- Purpose: a shelf for the flight electronics inside a drone's body.
- Datum: the body's centre; y points to the nose.
- Stands on four posts, 6 mm in diameter with M3 threads, at radius 54 mm, at 30°, 150°, 210° and 330°.
- Carries a flight controller, 58 x 40 mm, at the centre, and a power module, 40 x 26 mm, centred at y −46. Both are held by foam tape, with a 36 mm antenna on top of the first and a 46 x 26 mm receiver on the second: 0.13 kg in all.
- Must lift out through a hexagonal opening, 156 mm across flats.
- Leads from the controller drop past its edge to all six sides.
- Live power sockets lie 9.5 mm below it.
- Quantity: 150 a year.

With live sockets below, an insulating sheet is safer than aluminium. Phenolic laminate also routes cleanly, and needs no tool at 150 a year. A thickness of 2 mm is ample for 0.13 kg on four posts.

The outline is a twelve-sided plate, 140 mm across flats, with 8 mm corner radii. That leaves 8 mm to the opening's flats all round, so the tray lifts out and the leads can pass its edge on any side. The furthest equipment corner, on the receiver, is at x 23, y −59. That is 63 mm from the centre, inside the 70 mm edge.

Four 3.4 mm holes match the posts. They lie at x ±47, y ±27, clear of both boxes, so the screws can be reached with the electronics in place. The tape needs no holes, and a different controller can be fitted later.

The part in CadQuery (millimetres):

```python
"""Tray. x and y run from the body's centre; z = 0 is the tray's underside."""

import math
import cadquery as cq

M3_CLEAR = 3.4
PANEL_T = 2
BOARD_HOLE_R = 54
BOARD_HOLE_ANGLES = (30, 150, 210, 330)
TRAY_FLAT = 70


def sin(degrees):
    return math.sin(math.radians(degrees))


def cos(degrees):
    return math.cos(math.radians(degrees))


def turned(x, y, degrees):
    return x * cos(degrees) - y * sin(degrees), x * sin(degrees) + y * cos(degrees)


def hexagon(flat, nose, thickness, corner=0):
    """A hexagon with its corners cut off. flat and nose: from the centre to its sides and to the cuts; if equal, they give twelve equal sides."""
    cuts = (
        cq.Workplane("XY")
        .polygon(6, 2 * nose, circumscribed=True)
        .extrude(thickness)
        .rotate((0, 0, 0), (0, 0, 1), 30)
    )
    body = (
        cq.Workplane("XY")
        .polygon(6, 2 * flat, circumscribed=True)
        .extrude(thickness)
        .intersect(cuts)
    )
    if corner:
        body = body.edges("|Z").fillet(corner)
    return body


BOARD_HOLES = [turned(BOARD_HOLE_R, 0, a) for a in BOARD_HOLE_ANGLES]

result = (
    hexagon(TRAY_FLAT, TRAY_FLAT, PANEL_T, 8)
    .faces(">Z")
    .workplane(origin=(0, 0, 0))
    .pushPoints(BOARD_HOLES)
    .hole(M3_CLEAR)
)
```
